A single-phase 115 V, 60 Hz pump motor needs a second two-pole winding, fed through a 20 µF, 200 V capacitor with about 1.35 A, to make its field turn. The stator is 40 mm long with 16 slots of about 82 mm², numbered 0 to 15; the main winding fills slots 2 to 5 and 10 to 13, leaves them straight for 3 mm, and then forms a ring between radii 32.5 and 41.3 mm at each end. An insulating wall reaches out to radius 24.4 mm, metal lies 18.5 mm beyond the core's front face, and 100,000 windings are needed a year.

The free slots form two opposite groups of four, 0, 1, 14, 15 and 6 to 9. Their axis lies 90 degrees from the main winding's, which is what a two-pole turning field needs.

Each slot takes 135 enamelled copper wires of 0.475 mm. That is 24 mm² of copper, 29% of the slot, at 1.35 / 0.177 = 7.6 A/mm². The capacitor then stands at 1.35 / (377 × 20 µF) = 179 V.

The coils are wound outside, drawn in, laced and varnished. Their ends are pressed to a ring between radii 24.9 and 32.2 mm, inside the main winding's, with 0.3 mm left for a film between the two. The ring is 12.5 mm long and starts 3 mm from the core. Where it crosses the main winding's slots it starts at 4 mm, so it arches 1 mm clear of those bundles.

The part in build123d (millimetres):

```python
"""Auxiliary winding."""

from math import cos, radians, sin, tan
from build123d import *

STATOR_D = 92
STATOR_BORE = 46.2
STACK_L = 40
SLOTS = 16
TOOTH_W = 4.4
SLOT_ROOT = 24.5
SLOT_CENTRE = 32.5
LINER_T = 0.25
WEDGE_T = 0.5
WEDGE_L = 3
WEDGE_BEND = 0.8
COIL_GAP = 3
COIL_L = 12.5
COIL_ARCH = 1  # room between one winding's coil ends and the other's bundles
MAIN_SLOTS = (2, 3, 4, 5, 10, 11, 12, 13)
AUX_COIL = (24.9, 32.2)


def outline(points):
    """A polygon; a third number rounds that corner."""
    with BuildSketch() as sketch:
        Polygon(*[p[:2] for p in points], align=None)
        for x, y, radius in (p for p in points if len(p) == 3):
            fillet(sketch.vertices().sort_by_distance((x, y, 0))[0], radius)
    return sketch.sketch


def turned(points):
    """An outline of (r, z), revolved about z."""
    with BuildPart() as part:
        with BuildSketch(Plane.XZ):
            add(outline(points))
        revolve(axis=Axis.Z)
    return part.part


def slot_width(radius, inset):
    """Half the width between two parallel-sided teeth."""
    return radius * tan(radians(180 / SLOTS)) - (TOOTH_W / 2 + inset) / cos(radians(180 / SLOTS))


def slot(inset, root=SLOT_ROOT):
    """A pear-shaped stator slot, along x."""
    angle = radians(180 / SLOTS)
    radius, width = SLOT_CENTRE * sin(angle) - TOOTH_W / 2 - inset, slot_width(root, inset)
    x, y = SLOT_CENTRE - radius * sin(angle), radius * cos(angle)
    with BuildSketch() as sketch:
        with BuildLine():
            Polyline((x, y), (root, width), (root, -width), (x, -y))
            ThreePointArc((x, -y), (SLOT_CENTRE + radius, 0), (x, y))
        make_face()
    return sketch.sketch


def slot_foot(inset, length):
    """The end of a lined slot that the wedge closes."""
    root, end = SLOT_ROOT + inset, SLOT_ROOT + length
    near, far, bend = slot_width(root, LINER_T + inset), slot_width(end, LINER_T + inset), WEDGE_BEND - inset
    return outline([(root, near, bend), (root, -near, bend), (end, -far), (end, far)])


slots = [k for k in range(SLOTS) if k not in MAIN_SLOTS]
coil = AUX_COIL

# The room that the wire fills; the coil ends of the two poles are drawn as one ring
sector = outline([(d / 2, side * d / 2 * tan(radians(180 / SLOTS))) for d, side in ((STATOR_BORE, -1), (STATOR_D, -1), (STATOR_D, 1), (STATOR_BORE, 1))])
with BuildPart() as part:
    for near, far in ((-COIL_GAP, -COIL_GAP - COIL_L), (STACK_L + COIL_GAP, STACK_L + COIL_GAP + COIL_L)):
        add(turned([(coil[0], near), (coil[1], near), (coil[1], far, 2), (coil[0], far, 1)]))
    with BuildSketch(Plane.XY.offset(-COIL_GAP - COIL_ARCH)):  # the coil ends arch over the other winding's bundles
        with Locations(*[Rot(0, 0, k * 360 / SLOTS) for k in range(SLOTS) if k not in slots]):
            add(sector)
    extrude(amount=STACK_L + 2 * (COIL_GAP + COIL_ARCH), mode=Mode.SUBTRACT)
    with BuildSketch(Plane.XY.offset(-COIL_GAP)):
        with Locations(*[Rot(0, 0, k * 360 / SLOTS) for k in slots]):
            add(slot(LINER_T + 0.03, SLOT_ROOT + WEDGE_L + 0.1) + slot_foot(WEDGE_T + 0.03, WEDGE_L + 0.2))
    extrude(amount=STACK_L + 2 * COIL_GAP)

result = part.part
```
